Five electrical leads, each 2.5 mm thick, enter a hollow shaft from below while the shaft turns 90° either way. They must not chafe or kink: no bend tighter than 7.5 mm. The shaft's inside opens into sealed camera housings, so the entry must end up tight once the leads are in.

The leads enter at a collar on the shaft, 24 mm in diameter and 25.8 mm long. The shaft's bore is 12 mm. A round-ended window in the collar's underside, 20 mm along the axis and 10 mm across, opens into the bore. Measure from the axis at the window's middle. Whatever you add turns with the shaft and must stay within 26 mm of the axis.

The leads pull with a few newtons at most. Make 100 a year.

The window's edge would cut the leads, so I line it with a piece that flares. The curved mouth, the saddle and the plug in one small part suit printing in PA12 powder, and 100 a year do not pay for a mould.

The plug is 19.6 × 9.6 mm, 0.2 mm clear all round in the window, and reaches to the shaft's bore. Its throat is 7 × 13 mm: 91 mm² for leads that fill 25 mm². What is left takes silicone, which grips the leads and seals the entry. The throat's long walls are 1.3 mm.

Below, both sides of the mouth curve away at R7.5, the leads' smallest bend, and open to 22 mm. The leads roll on these curves as the shaft turns. A saddle, 26 × 24 mm, fits the collar with 0.05 mm for adhesive. A saddle no longer than the window has no land at the window's two ends, and adhesive under it would leak there. So mine runs 2 mm past each end, and stops 0.9 mm short of the collar's ends. Coat the plug's sides too, with an adhesive that fills the 0.2 mm gap all round. Its corners stay within 24 mm of the axis.

The part in CadQuery (millimetres):

```python
"""Lead guide. Lines the tilt shaft's window; the leads roll on its bell mouth, and silicone in its throat grips them and seals the camera housings.

The origin is on the shaft's axis at the window's middle, z along the shaft, y up.
"""

import math

import cadquery as cq

JOINT_BORE = 12
TILT_COLLAR_D, LEAD_THROAT, LEAD_BEND = 24, (7, 13), 7.5  # LEAD_BEND: three times the leads' diameter
TILT_WINDOW = (20, 10)
SADDLE_LAND = 2  # past each end of the window, for the adhesive

(across, along), (length, width), collar = LEAD_THROAT, TILT_WINDOW, TILT_COLLAR_D / 2
half, mouth = across / 2 + LEAD_BEND, -collar - LEAD_BEND

saddle = (
    cq.Workplane("XY")
    .box(2 * half + 4, LEAD_BEND + 4, length + 2 * SADDLE_LAND)
    .edges("|Z")
    .fillet(1.5)
    .translate((0, mouth + (LEAD_BEND + 4) / 2, 0))
    .cut(cq.Workplane("XY").circle(collar + 0.05).extrude(length / 2 + SADDLE_LAND, both=True))
)

plug = (
    cq.Workplane("XZ", origin=(0, -JOINT_BORE / 2, 0))
    .slot2D(length - 0.4, width - 0.4, 90)
    .extrude(collar)
)

bend = LEAD_BEND * math.sqrt(0.5)
throat = (
    cq.Workplane("XY")
    .moveTo(-across / 2, 0)
    .lineTo(-across / 2, -collar)
    .threePointArc((-half + bend, -collar - bend), (-half, mouth))
    .lineTo(half, mouth)
    .threePointArc((half - bend, -collar - bend), (across / 2, -collar))
    .lineTo(across / 2, 0)
    .close()
    .extrude(along / 2, both=True)
)

result = saddle.union(plug).cut(throat)
```
